A flat vacuum housing needs a flange edge along its rear wall, onto which a bonnet plate is screwed. The part is welded to the wall's outer face, on the air side. Measured from the middle of the wall's length, five M8 screws stand at x = -110, -45, 20, 77 and 110 mm, and two 6 mm locating pins at -79 and 91 mm, all 9.5 mm out from the wall. Each screw pulls with 22 kN and reaches 9.9 mm below the top face. A copper gasket lies on top: its sealing lip runs 3.8 mm from the wall, its outer heel reaches 18.6 mm from the wall, and the heel extends to x = ±119 mm. Stiffeners on the wall begin 13 mm below the top face. The housing is baked at up to 250 °C, and 400 are made a year.

The gasket fixes the footprint. The bar must carry the heel out to 18.6 mm and along 238 mm, so I take 19.05 mm wide stock, 240 mm long. It is 304, to weld to the housing.

Height comes from the screws. They reach 9.9 mm deep, and the stiffeners leave 13 mm, so the finished bar is 12.4 mm high. On an 8 mm cylinder 9.9 mm long, 22 kN makes 88 MPa of shear, which 304 bears.

The M8 holes go right through; they lie on the air side, so they need not be blind. The pin holes are 5.98 mm, a press fit for 6 mm pins.

The bar is sawn and welded on first. Facing, drilling, tapping and lapping follow on the welded housing, so that weld distortion spoils neither the hole positions nor the gasket face.

The part in FreeCAD (millimetres):

```python
"""Rear bar. The origin is the middle of its top face, 9.525 mm out from the wall; z points up."""

import FreeCAD as App
import Part
from FreeCAD import Vector

BODY_W = 240
TOP_BAR_W, TOP_BAR_H = 19.05, 12.4
SCREW_XS = (-110, -45, 20, 77, 110)
DOWEL_XS = (-79, 91)

bar = Part.makeBox(BODY_W, TOP_BAR_W, TOP_BAR_H, Vector(-BODY_W / 2, -TOP_BAR_W / 2, -TOP_BAR_H))
for xs, d in ((SCREW_XS, 8), (DOWEL_XS, 5.98)):  # M8; press fit for the locating pins
    for x in xs:
        bar = bar.cut(Part.makeCylinder(d / 2, TOP_BAR_H + 2, Vector(x, 0, -TOP_BAR_H - 1)))

result = bar
Part.show(result)
```
